- Drives a larger gear inside the cheek of a robot's wrist; two per arm, 800 a year.
- Datum: the outer face of a ball bearing's inner ring, 33 mm across, against which it seats.
- Shaft stub: 20.012 mm, 29 long, with two opposite 6 mm keys and an M8 thread in its end for a washer 30 across and 4 thick.
- Mate: 96 teeth, module 2.5, 20°, its axis 200 mm away, its teeth from 22 to 38 mm.
- A fixed flange ends at 7 mm; its screw heads, on a 118 circle, reach 13.
- Room: 85 mm radius, and a cover at 45 mm.
- Peak torque 40 N·m, reversing; 2,100 rpm, in grease.
- Must come off again for service.

From the centres, 2 × 200 / 2.5 − 96 leaves 64 teeth and 165 mm over the tips, 2.5 mm inside the wall. The distance makes the gear this large, not the load: 40 / 0.08 is only 500 N at the teeth.

The toothed disc runs from 21 to 39 mm, a millimetre past its mate each side and 8 clear of the screw heads. The hub starts 33 mm across to match the bearing's ring, and widens to 50 mm past the fixed flange. A 32 mm recess takes the end washer.

The bore grips the stub tightly, so two M8 threads through the disc, on a 70 mm circle, take a puller. They lie across the line of the two keyways.

It is turned and hobbed in 16MnCr5, then carburised with the threads plugged. Bore and flanks are ground last.

The part in FreeCAD (millimetres):

```python
"""Cheek pinion. The bearing ring's face, the datum, lies at z = 128; the cover is toward +z."""

import math
import FreeCAD as App
import Part
from FreeCAD import Vector

BACKLASH = 0.02
CHEEK_PINION_TEETH = (2.5, 64, 149, 167)  # module, count, start, stop
KEY_WIDE = 6
KEY_ROOM = 2.8
STUB_D = 20
HUB_SEAT = 128
HUB_END = 158
PULLER_CIRCLE = 70  # two M8 threads through the web draw each cheek gear off its stub
EDGE = 0.6  # chamfer on every turned edge
OUTSIDE = [(33, 137), (50, 149), (165, 167)]  # diameter, stop
BORE = [(STUB_D, HUB_END), (32, 167)]


def polar(radius, degrees):
    return Vector(radius * math.cos(math.radians(degrees)), radius * math.sin(math.radians(degrees)), 0)


def contour(start, steps, way):
    """The points (radius, height) along an outside (1) or a bore (-1), with a chamfer on every edge that stands out."""
    points, radii = [], [-way * math.inf, *(d / 2 for d, _ in steps), -way * math.inf]
    for k, (d, stop) in enumerate(steps):
        r = d / 2
        before, after = (way * (r - radii[n]) > 1.5 * EDGE for n in (k, k + 2))
        points += [(r - way * EDGE, start), (r, start + EDGE)] if before else [(r, start)]
        points += [(r, stop - EDGE), (r - way * EDGE, stop)] if after else [(r, stop)]
        start = stop
    return points


def turned(start, outside, bore):
    corners = contour(start, outside, 1) + contour(start, bore, -1)[::-1]
    points = [Vector(r, 0, z) for r, z in corners]
    profile = Part.Face(Part.makePolygon(points + points[:1]))
    return profile.revolve(Vector(0, 0, 0), Vector(0, 0, 1), 360)


def tooth_gap(module, count, backlash):
    """The gap between two 20 degree involute teeth, centred on +x."""
    pitch = module * count / 2
    base, root, tip = pitch * math.cos(math.radians(20)), pitch - 1.25 * module, pitch + 1.1 * module

    def unwound(r):
        return math.sqrt(r * r - base * base) / base - math.acos(base / r)

    def half(r):
        return math.degrees((math.pi * module / 2 + backlash) / 2 / pitch + unwound(max(r, base)) - unwound(pitch))

    low = max(base, pitch - module)
    radii = (low, (low + tip) / 2, tip)
    left = [polar(r, half(r)) for r in radii]
    right = [polar(r, -half(r)) for r in reversed(radii)]
    outer = Part.makePolygon([left[-1], Vector(tip + module, 0, 0), right[0]])
    inner = Part.makePolygon([right[-1], polar(root, -half(root)), polar(root, half(root)), left[0]])
    edges = [Part.Arc(*left).toShape(), *outer.Edges, Part.Arc(*right).toShape(), *inner.Edges]
    return Part.Face(Part.Wire(edges))


module, count, start, stop = CHEEK_PINION_TEETH
gear = turned(HUB_SEAT, OUTSIDE, BORE)

gap = tooth_gap(module, count, BACKLASH * module)
gap.translate(Vector(0, 0, start - 0.5))
gap = gap.extrude(Vector(0, 0, stop - start + 1))
cuts = [gap.rotated(Vector(0, 0, 0), Vector(0, 0, 1), (k + 0.5) * 360 / count) for k in range(count)]

# Two keyways that face each other
reach = STUB_D / 2 + KEY_ROOM
cuts.append(Part.makeBox(2 * reach, KEY_WIDE, HUB_END - HUB_SEAT, Vector(-reach, -KEY_WIDE / 2, HUB_SEAT)))

# Puller threads, across the keys
depth = stop - start + 3
for y in (PULLER_CIRCLE / 2, -PULLER_CIRCLE / 2):
    cuts.append(Part.makeCylinder(8 / 2, depth, Vector(0, y, stop - depth)))

result = gear.cut(cuts).removeSplitter()
Part.show(result)
```
